- One of a pair on a parallel air gripper that lifts round bars out of open nests.
- Bars are 20 to 22 mm thick, up to 0.3 kg, and lie square to the jaws' motion.
- Datum: the gripper's underside, midway between the jaws. The bar's axis is 35 mm below it.
- Jaw: 10 mm wide, reaching 20 mm down. Its outer face is 21 mm from the middle when open, and moves in by 5 mm. M4 threads run in from that face, 6 and 15 mm down.
- The nest allows nothing lower than 10 mm under the bar's axis.
- Jaw force 42 N, peak 58 N.
- Two a year.

A bar between flat pads could roll or slip down, so each finger has a vee, 14 mm wide and 3.5 mm deep at its rounded root, that cradles it. The pad is 18 mm high with the vee at its middle, and so ends 9 mm under the bar's axis, clear of the nest.

The finger lies on the jaw's outer face and steps 9 mm inward below the jaw. Open, the pads are 24 mm apart, which lets a 22 mm bar through with 1 mm at each side. A 20 mm bar is gripped after 4.5 of the 5 mm stroke.

The blade is 5 mm thick and 16 wide. At the lower screw hole, 58 N x 20 mm on 48 mm³ gives 24 MPa, so 6061-T6 is ample. The whole outline is milled with the piece on its side, with 3.5 mm radii in the corners, and then the two holes are drilled.

The model, in FreeCAD:

```python
"""Finger. Lies on the jaw's outer face, x = 0; the vee in its pad cradles a bar that lies along Y."""

import FreeCAD as App
import Part
from FreeCAD import Vector

RIGHT = Vector(1, 0, 0)
CLEARANCE = {3: 3.4, 4: 4.5, 5: 5.5, 6: 6.6, 8: 9.0}
JAW_HOLE_ZS = (-6, -15)
FINGER_T, FINGER_W, FINGER_TOP, FINGER_L, FINGER_R = 5, 16, -1, 43, 3.5  # tips
FINGER_PAD, FINGER_IN, VEE_W, VEE_DEPTH = 18, 9, 14, 4


def holes(shape, points, way, d, depth):
    """Plain holes into the face that looks that way."""
    return shape.cut([Part.makeCylinder(d / 2, depth, p, way * -1) for p in points])


tip = FINGER_TOP - FINGER_L
heel, root = (0, tip + FINGER_PAD), (VEE_DEPTH - FINGER_IN, tip + FINGER_PAD / 2)
outline = [(0, FINGER_TOP), heel, (-FINGER_IN, heel[1]), (-FINGER_IN, root[1] + VEE_W / 2), root, (-FINGER_IN, root[1] - VEE_W / 2),
           (-FINGER_IN, tip), (FINGER_T, tip), (FINGER_T, FINGER_TOP)]
profile = Part.makePolygon([Vector(x, -FINGER_W / 2, z) for x, z in outline + outline[:1]])
finger = Part.Face(profile).extrude(Vector(0, FINGER_W, 0))

corners = [Vector(x, 0, z) for x, z in (heel, root)]
finger = finger.makeFillet(FINGER_R, [e for e in finger.Edges
                                      if any(e.CenterOfMass.distanceToPoint(c) < 0.001 for c in corners)])
finger = holes(finger, [Vector(FINGER_T, 0, z) for z in JAW_HOLE_ZS], RIGHT, CLEARANCE[4], FINGER_T)

result = finger
Part.show(result)
```
